The welded floor frame of a motion simulator has a short side member between a bearing block and the next frame member. Measured along the frame's inner line, the gap is 385 mm. The line runs at 18.7° to the machine's long axis. The block's end face is square to that axis, and the next member runs parallel to it. That member is a 140 × 60 mm channel, with its web on the inner line and its flanges pointing outward. Both neighbours are 140 mm high, with their undersides 10 mm above the floor. A foot plate under this member, centred about 93 mm from the joint with the next member, takes up to 18 kN that arrives through that joint. It stands in a dry hall, and eight are needed a year.

This is a short beam with the load close to one end: 18 kN × 93 mm = 1.7 kNm. I use hot-rolled channel UPN 140 in S235, 140 × 60 mm, with its web upright on the inner line and its flanges pointing outward. Its web is 7 mm thick and its flanges 10 mm; the program draws 8 mm throughout. The 140 mm depth meets both neighbours flush. The open side leaves both flanges and the web in reach of the welding torch.

The section modulus is about 86,000 mm³ (78,000 mm³ as drawn), so the stress is near 20 MPa. Stiffness and easy welding matter more here than strength.

Sawing is the only work. The end at the block is cut 18.7° off square to lie flat on its face. The other end is a mitre of half that angle, 9.3°, so two equal channels meet edge to edge. There are no holes, since everything that joins it is welded.

The part in OpenSCAD (millimetres):

```openscad
// Short rail, drawn lying on the back of its web: x runs from the block to the next member, y is upright in the frame, z points outward.
// The origin is on the inner line at the block's face, at half the rail's height, 80 above the floor.

$fn = 96;

// Channel section
rail_w = 140;
rail_h = 60;
rail_wall = 8;

base_plan = [[150, 627], [1640, 1130], [2086, 1130], [3130, 603]];  // the backs of the rails, left half
pivot_block_w = 110;
arm_pivot = [1220, 95];
eps = 1;

function heading(a, b) = atan2(b.y - a.y, b.x - a.x);

run_angle = heading(base_plan[0], base_plan[1]);
next_angle = heading(base_plan[1], base_plan[2]);

block_end = arm_pivot.x + pivot_block_w / 2;
bar_length = (base_plan[1].x - block_end) / cos(run_angle);  // along the back of the web

// How far each sawn end leans along x over the height of the flanges
lean_a = rail_h * tan(run_angle);                     // flat against the block
lean_b = rail_h * tan((run_angle - next_angle) / 2);  // mitred to the next member

module sawn_bar() {
    rotate([90, 0, 0])
        linear_extrude(height = rail_w, center = true)
            polygon([
                [0, 0],
                [bar_length, 0],
                [bar_length + lean_b, rail_h],
                [lean_a, rail_h]
            ]);
}

difference() {
    sawn_bar();
    // inside of the channel
    translate([-eps, -rail_w / 2 + rail_wall, rail_wall])
        cube([bar_length + lean_b + 2 * eps, rail_w - 2 * rail_wall, rail_h - rail_wall + eps]);
}
```
